To set the zero of a robot's swing encoder, a fitter drops a 10 mm setting pin through a reamed hole in the turret into a fixed target on the base. Design that target.

- It sits on a milled pad, the datum. A 10 mm dowel stands 10 mm out of the pad, exactly under the turret's hole.
- Two M10 threads in the pad, 20 mm to either side of the dowel.
- The pin comes down square to the pad and needs at least 25 mm of guidance.
- The turning parts pass 110 mm above the pad, and nothing may stick out to catch cables.
- The pin is used at commissioning and after service, for years, so the hole mustn't wear or shift.
- One per robot, 1,000 a year.

The setting pin has to share an axis with the dowel, and both are 10 mm. One hole, reamed right through, does both jobs: its lower end sits on the dowel and its upper end takes the pin. No second hole can be out of line.

With 10 mm taken by the dowel, a height of 40 mm leaves 30 mm of guidance, three times the pin's diameter. The block is 66 x 36 mm, cut from 40 mm square bright C45 bar. As 40 x 36 mm isn't a stock section, one side is milled down to 36 mm; the other drawn faces stay as they are, and the rest of the machining is holes. C45 is hard enough for a pin pushed in by hand.

The two M10 screws go through 11 mm holes. Their heads sit in 18 mm counterbores 11 mm deep, 1 mm under the top face.

CAD program (build123d, mm):

```python
"""Zero block. A setting pin, dropped through the turret's deck into this block, zeroes the swing encoder; the lower end of the same hole sits on a dowel."""

from typing import NamedTuple
from build123d import *

WAYS = {"+X": (1, 0, 0), "-X": (-1, 0, 0), "+Y": (0, 1, 0), "-Y": (0, -1, 0), "+Z": (0, 0, 1), "-Z": (0, 0, -1)}
CENTRE = ((0, 0),)
PITCH = {3: 0.5, 4: 0.7, 5: 0.8, 6: 1, 8: 1.25, 10: 1.5, 12: 1.75, 16: 2, 20: 2.5}
TAP_DRILL = {3: 2.5, 4: 3.3, 5: 4.2, 6: 5, 8: 6.8, 10: 8.5, 12: 10.2, 16: 14, 20: 17.5}
CLEARANCE = {3: 3.4, 4: 4.5, 5: 5.5, 6: 6.6, 8: 9, 10: 11, 12: 13.5, 16: 17.5, 20: 22}
HEAD = {3: 5.5, 4: 7, 5: 8.5, 6: 10, 8: 13, 10: 16, 12: 18, 16: 24, 20: 30}


def facing(way, x=0, y=0, z=0):
    """The plane through a point that looks along an axis."""
    return Plane((x, y, z), (0, 0, 1) if "X" in way else (1, 0, 0), WAYS[way])


class Cut(NamedTuple):
    """A machined feature; the plane looks out of the metal.
    Above the plane, depth high: flat (d by core), face (a disc), spigot (a ring round a boss of diameter core), back (the same, behind a flange).
    Below it: seat (a bore with a lead-in; its floor is open to core), sink (flat bottom), slot (d wide and core long, along x, with a lead-in), drill, ream, tap (with its pitch, if it is fine)."""
    kind: str
    at: Plane
    d: float
    depth: float
    core: float = 0
    spots: tuple = CENTRE
    pitch: float = 0


class Bolts(NamedTuple):
    """A set of socket screws; the plane is the joint face, and looks toward their heads. On aluminium each has a hard, captive washer."""
    at: Plane
    spots: tuple
    size: int
    length: float
    grip: float
    washer: float = 0

    def tapped(self):
        return Cut("tap", self.at, self.size, self.length - self.grip - self.washer + 2 * PITCH[self.size], spots=self.spots)

    def clear(self, at=None):
        return Cut("drill", (at or self.at).offset(self.grip), CLEARANCE[self.size], self.grip + 0.5, spots=self.spots)

    def sunk(self, depth, at=None, d=None):
        return Cut("sink", (at or self.at).offset(self.grip + depth), d or HEAD[self.size] + 2, depth, spots=self.spots)


LEAD_IN = 0.5
BASE_HIGH = 160
ZERO_BLOCK, ZERO_AT, ZERO_PIN = (66, 36, 40), (-209, 170), 10
ZERO_BOLTS = Bolts(facing("+Z", *ZERO_AT, BASE_HIGH + 2), ((-20, 0), (20, 0)), 10, 40, 29)


def outline(corners):
    """A sketch through corners (x, y) or (x, y, radius)."""
    with BuildSketch() as sketch:
        with BuildLine():
            Polyline(*(corner[:2] for corner in corners), close=True)
        make_face()
        for x, y, *radius in corners:
            if radius:
                fillet(sketch.vertices().sort_by_distance((x, y, 0))[0], radius[0])
    return sketch.sketch


def oblong(length, width, radius, x=0, y=0):
    with BuildSketch() as sketch:
        with Locations((x, y)):
            RectangleRounded(length, width, radius)
    return sketch.sketch


def long_hole(length, width):
    with BuildSketch() as sketch:
        SlotOverall(length, width)
    return sketch.sketch


def slab(sketch, z0, z1, at=Plane.XY, mode=Mode.ADD, taper=0, edges=(0, 0)):
    """Extrudes a sketch from z0 to z1 over a plane; edges rounds its first and its last rim."""
    with BuildPart() as feature:
        extrude(sketch.moved(Pos(0, 0, z0)), abs(z1 - z0), dir=(0, 0, 1 if z1 > z0 else -1), taper=taper)
        for z, radius in zip((z0, z1), edges):
            if radius:
                fillet(feature.edges().filter_by_position(Axis.Z, z - 0.01, z + 0.01), radius)
    return add(feature.part.moved(at.location), mode=mode)


def turned(profile, at=Plane.XY, mode=Mode.ADD):
    """Revolves corners (r, z) or (r, z, radius) about a plane's normal."""
    half = Plane(at.origin, at.x_dir, -at.y_dir).location * outline(profile)
    return revolve(half, Axis(at.origin, at.z_dir), mode=mode)


def barrel(skin, at=Plane.XY, mode=Mode.ADD):
    """The same, solid to the axis."""
    return turned(((0, skin[0][1]), *skin, (0, skin[-1][1])), at, mode)


def pilot_hole(cut):
    """Diameter and full depth of the drill that goes before a tap or reamer."""
    if cut.kind == "tap":
        return (cut.d - cut.pitch, cut.depth + 2 * cut.pitch) if cut.pitch else (TAP_DRILL[cut.d], cut.depth + 2 * PITCH[cut.d])
    return (round(cut.d - (0.3 if cut.d < 13 else 0.5), 1), cut.depth + 1) if cut.kind == "ream" else (cut.d, cut.depth)


def cutter(cut):
    """The metal that a cut takes away at one spot."""
    r = cut.d / 2
    with BuildPart() as chips:
        if cut.kind == "flat":
            slab(oblong(cut.d, cut.core, 10), 0, cut.depth)
        elif cut.kind == "face":
            barrel(((r, 0), (r, cut.depth)))
        elif cut.kind in ("spigot", "back"):
            turned(((cut.core / 2, 0), (r, 0), (r, cut.depth), (cut.core / 2, cut.depth)))
        elif cut.kind == "seat":
            barrel(((r, -cut.depth), (r, -LEAD_IN), (r + LEAD_IN, 0)))
        elif cut.kind == "sink":
            barrel(((r, -cut.depth), (r, 0)))
        elif cut.kind == "slot":
            slab(long_hole(cut.core, cut.d), -cut.depth, 0)
            slab(long_hole(cut.core + 2 * LEAD_IN, cut.d + 2 * LEAD_IN), 0, LEAD_IN, facing("-Z"), taper=45)
        else:
            d, deep = pilot_hole(cut)
            step = ((d / 2, -cut.depth), (r, -cut.depth)) if d < cut.d else ()
            barrel(((0.1, 0.06 - deep - 0.3 * d), (d / 2, -deep), *step, (r, 0)))
    return chips.part


def machine(cuts):
    """Faces first, then seats and counterbores, then holes."""
    for kinds in (("flat", "face", "spigot", "back"), ("seat", "sink", "slot"), ("drill", "ream", "tap")):
        tools = [tool.moved(cut.at.location * Pos(*spot)) for cut in cuts if cut.kind in kinds for tool in [cutter(cut)] for spot in cut.spots]
        if tools:
            add(tools, mode=Mode.SUBTRACT, clean=False)


ZERO_CUTS = [ZERO_BOLTS.sunk(ZERO_BLOCK[2] - ZERO_BOLTS.grip, Plane.XY), ZERO_BOLTS.clear(Plane.XY), Cut("ream", Plane.XY.offset(ZERO_BLOCK[2]), ZERO_PIN, ZERO_BLOCK[2] + 1)]

with BuildPart() as block:
    Box(*ZERO_BLOCK, align=(Align.CENTER, Align.CENTER, Align.MIN))
    machine(ZERO_CUTS)

result = block.part
```
